- One of two swinging blades on a mower's rotor, which turns at 3,000 rpm, clockwise seen from above. The cutting circle is 550 mm.
- Datum: the underside of the rotor's holder.
- Pivot: 155 from the rotor's axis, on a fixed bush 16 outside. The bush leaves a gap 4.3 high under the holder, closed below by a flange of 30 mm.
- Bolt heads below the holder reach down to 14. They must not drag in the stubble.
- The deck's steel edge ends 21.3 down. The blade must cut at least 3 above that edge.
- It meets stones, roots and wet grass, and must swing back when it hits something.
- It wears and is replaced in the field.
- 1,000 a year.

The blade has to cut lower than the bolts that hold it. A flat one at the pivot's height would let their heads drag, so I step it down 13 mm. Its underside then runs 17.3 mm below the holder: 3.3 mm under the lowest bolt head and 4 mm above the deck's edge.

It is 50 x 4 mm and weighs about 0.21 kg. Spinning at a mean radius of 0.204 m, it pulls on its eye with some 4.2 kN. Beside the 16.3 mm hole that makes about 31 MPa. The step is worse off: the flat lower end pulls with 1.8 kN 13 mm below the eye, and the ramp with 1.2 kN about half as far down, so together they load the upper bend with about 31 N m. On 50 x 4 mm (133 mm³) that makes some 235 MPa, or 250 MPa with the pull itself. The tempered steel yields above 1,000 MPa, which leaves a fourfold reserve for stones. The hole has 0.3 mm of play, so the blade swings freely.

Hardened spring steel keeps its edge. It is laser-cut from soft-annealed strip and stepped on the brake, with an inside radius of 20 mm, five times the thickness, so that it doesn't crack. Only then is it hardened and tempered, to about 45 HRC: the bends stretch its skin by 9%, which hardened strip wouldn't bear. The outer 43 mm of the leading side are ground to 30 degrees from above, which puts the edge at the bottom.

The part in FreeCAD (millimetres):

```python
"""Blade. Stepped down from its eye, it cuts with the -y edge of its lower end.
The origin lies on the pivot's axis in the eye's underside, 4.3 below the holder; +x points away from the rotor's axis and +z up."""

from math import acos, radians, sin, sqrt, tan
import FreeCAD as App
import Part
from FreeCAD import Vector

CUT = 550
BLADE_T = 4
BLADE_W = 50
BLADE_PIVOT = 155
BLADE_BEVEL = 30
BLADE_BUSH = (16, 30, 2.5)
BLADE_STEP, BLADE_EYE, BLADE_RAMP, BLADE_BEND = 13, 34, 20, 20  # the step keeps every bolt's head above the cut


def outline(*corners):
    """A closed face through corners (x, y, radius)."""
    points, runs = [Vector(c[0], c[1], 0) for c in corners], []
    for k, (p, c) in enumerate(zip(points, corners)):
        if not c[2]:
            runs.append([p])
            continue
        u, v = (points[k - 1] - p).normalize(), (points[(k + 1) % len(points)] - p).normalize()
        half = acos(u.dot(v)) / 2
        runs.append([p + u * (c[2] / tan(half)), p + (u + v).normalize() * (c[2] / sin(half) - c[2]), p + v * (c[2] / tan(half))])
    edges = []
    for run, following in zip(runs, runs[1:] + runs[:1]):
        if len(run) == 3:
            edges.append(Part.Arc(*run).toShape())
        if (following[0] - run[-1]).Length > 1e-6:
            edges.append(Part.LineSegment(run[-1], following[0]).toShape())
    return Part.Face(Part.Wire(edges))


def folded(path, t, r):
    """Section of a sheet t thick that lies to the left of path; bends have the inside radius r."""
    points = [Vector(p[0], p[1], 0) for p in path]
    ways = [(b - a).normalize() for a, b in zip(points, points[1:])]
    near, far = [], []
    for k, p in enumerate(points):
        u, v = ways[max(k - 1, 0)], ways[min(k, len(ways) - 1)]
        q = p + Vector(-u.y - v.y, u.x + v.x, 0) * (t / (1 + u.dot(v)))
        radii = (0, 0) if k in (0, len(ways)) else (r + t, r) if u.cross(v).z > 0 else (r, r + t)
        near.append((p.x, p.y, radii[0]))
        far.append((q.x, q.y, radii[1]))
    return outline(*near, *far[::-1])


BLADE_L, BLADE_KNEE = sqrt(CUT**2 - BLADE_W**2) / 2 - BLADE_PIVOT, BLADE_EYE + BLADE_STEP / tan(radians(BLADE_RAMP))
BLADE_EDGE = round(BLADE_KNEE + 6)

half = BLADE_W / 2
section = folded([(-half, 0), (BLADE_EYE, 0), (BLADE_KNEE, -BLADE_STEP), (BLADE_L, -BLADE_STEP)], BLADE_T, BLADE_BEND)
section.Placement = App.Placement(Vector(0, half, 0), App.Rotation(Vector(1, 0, 0), 90))
part = section.extrude(Vector(0, -BLADE_W, 0))

corners = [e for e in part.Edges
           if abs(e.CenterOfMass.x + half) < 1e-3 and abs(abs(e.CenterOfMass.y) - half) < 1e-3]
part = part.makeFillet(20, corners)
part = part.cut(Part.makeCylinder((BLADE_BUSH[0] + 0.3) / 2, BLADE_T + 2, Vector(0, 0, -1)))

bevel = Part.Face(Part.makePolygon([
    Vector(BLADE_EDGE, -half, -BLADE_STEP),
    Vector(BLADE_EDGE, -half + BLADE_T / tan(radians(BLADE_BEVEL)), -BLADE_STEP + BLADE_T),
    Vector(BLADE_EDGE, -half, -BLADE_STEP + BLADE_T),
    Vector(BLADE_EDGE, -half, -BLADE_STEP),
]))
part = part.cut(bevel.extrude(Vector(BLADE_L, 0, 0)))

result = part
Part.show(result)
```
